Design the rocker arm that carries a driven wheel of a floor robot. Take the axle line and the arm's inner face as datum, x aft. A gearbox sits on the inner face with a 50 mm pilot, 3 mm long, and four M5 screws on a 70 mm circle. The axle runs in two 25 × 47 × 12 mm bearings, 7 to 19 and 24 to 36 mm outward; its collar turns just beyond 36 mm. The wheel puts 540 N at 61.5 mm outward, and its drive torque peaks at 80 N m. The arm rocks ±3.5° on a 20 mm bronze bush at x = 150, inside a 36.6 mm wide fork whose floor lies 32 mm below the bush's axis. A caster arm lies 28 mm above the axle, on M8 screws at x = 60, 92 and 124 and 6 mm dowels at 76 and 142. An M10 stop screw stands at x = −62. Each robot has a left and a right one; 60 a year.

Two bearing seats, a gearbox pilot and a pivot bore must stay parallel to each other, so the arm is milled from 40 mm 6061-T6 plate, with both faces cut down to 36 mm, and its seats bored. At 36 mm it fills the fork with 0.6 mm play and holds both bearings.

The bearing seats are 46.98 mm for a light press, with a 43 mm shoulder between them. The gearbox pilot gets a recess 50.04 mm wide and 4 mm deep. An 82 mm boss surrounds all this and leaves 3.5 mm outside the M5 threads. At the 80 N m peak each of those screws passes 80 / (4 × 0.035) = 570 N, which friction under the flange can take.

The beam is 56 mm high, so its upper edge meets the caster arm 28 mm above the axle. Its lower edge matches and has the same threads and dowel holes. Turned over, the one piece fits the other side. A nose 24 mm high carries the stop screw's thread.

The part in CadQuery (millimetres):

```python
"""Swing arm. The origin is on the axle at the inner face. z points inward, so outward is -z; y is up on the right arm and down on the left."""

import math
import cadquery as cq

WHEEL_D = 200
ARM_T = 36
PIVOT_X = 150
ARM_BOSS_D = 82
NOSE_H = 24
NOSE_END = -76
ROCKER_STOP_X = -62
CASTER_ARM_SCREW_X = (60, 92, 124)
BUSH_D = 20
PIVOT_BLOCK = (40, 70, 72)
DOWEL = (6, 16)
CASTER_ARM_DOWEL_X = (76, 142)
CASTER_H = 128
SERVO_PILOT = 50
SERVO_CIRCLE = 70
FIT = 0.04
PITCH = {5: 0.8, 8: 1.25}
BOTH = (-1, 1)


def drilled(d, depth):
    """A blind hole along +z. depth is that of its full diameter; it ends in the drill's point."""
    profile = [(0, -0.4), (d / 2, -0.4), (d / 2, depth), (0, depth + 0.3 * d)]
    return cq.Workplane("XZ").polyline(profile).close().revolve(360, (0, 0), (0, 1))


def tapped(m, depth):
    """A blind tapped hole along +z, with the tapping drill running on past the thread."""
    thread = cq.Workplane("XY", origin=(0, 0, -0.4)).circle(m / 2).extrude(depth + 0.4)
    return drilled(m - PITCH[m], depth + 2.5 * PITCH[m]).union(thread)


def at_points(plane, points, tool):
    return cq.Workplane(plane).pushPoints(points).eachpoint(lambda loc: tool.val().moved(loc), True)


ARM_H = 2 * CASTER_H - WHEEL_D  # the caster arm lies on its upper edge
ARM_END = PIVOT_X + PIVOT_BLOCK[0] / 2
AXLE_BEARING = (25, 47, 12)
BEARING_Z = (-19, -ARM_T)
AXLE_SEAT = AXLE_BEARING[1] - 0.02
SWING_ARM_BORES = [
    (SERVO_PILOT + FIT, -4, 0),
    (AXLE_SEAT, BEARING_Z[0], -4),
    (43, BEARING_Z[1] + AXLE_BEARING[2], BEARING_Z[0]),
    (AXLE_SEAT, BEARING_Z[1], BEARING_Z[1] + AXLE_BEARING[2]),
]

# Arm, nose and boss, with fillets where the boss meets the other two
arm = cq.Workplane("XY").center(ARM_END / 2, 0).rect(ARM_END, ARM_H).extrude(-ARM_T).edges("|Z").fillet(10)
nose = cq.Workplane("XY").center(NOSE_END / 2, 0).rect(-NOSE_END, NOSE_H).extrude(-ARM_T).edges("|Z").fillet(3)
boss = cq.Workplane("XY").circle(ARM_BOSS_D / 2).extrude(-ARM_T)
part = (
    arm.union(nose)
    .union(boss)
    .edges("|Z")
    .filter(lambda e: abs(math.hypot(e.Center().x, e.Center().y) - ARM_BOSS_D / 2) < 1e-4)
    .fillet(10)
)

# Axle bearings and servo pilot
for d, z0, z1 in SWING_ARM_BORES:
    part = part.cut(cq.Workplane("XY", origin=(0, 0, z0)).circle(d / 2).extrude(z1 - z0))

# Pivot bush, and the M10 rocker stop across the nose
part = part.cut(cq.Workplane("XY", origin=(PIVOT_X, 0, 0)).circle(BUSH_D / 2).extrude(-ARM_T))
part = part.cut(cq.Workplane("XZ", origin=(ROCKER_STOP_X, NOSE_H / 2, -ARM_T / 2)).circle(10 / 2).extrude(NOSE_H))

# Gearbox screws
r = SERVO_CIRCLE / 2
inner_face = cq.Plane(origin=(0, 0, 0), xDir=(1, 0, 0), normal=(0, 0, -1))
part = part.cut(at_points(inner_face, [(r, 0), (0, r), (-r, 0), (0, -r)], tapped(5, 10)))

# Caster arm screws and dowels, in both edges so that the arm fits either side
for k in BOTH:
    edge = cq.Plane(origin=(0, k * ARM_H / 2, -ARM_T / 2), xDir=(1, 0, 0), normal=(0, -k, 0))
    part = part.cut(at_points(edge, [(x, 0) for x in CASTER_ARM_SCREW_X], tapped(8, 20)))
    part = part.cut(at_points(edge, [(x, 0) for x in CASTER_ARM_DOWEL_X], drilled(DOWEL[0] - 0.02, DOWEL[1] / 2 + 2)))

result = part
```
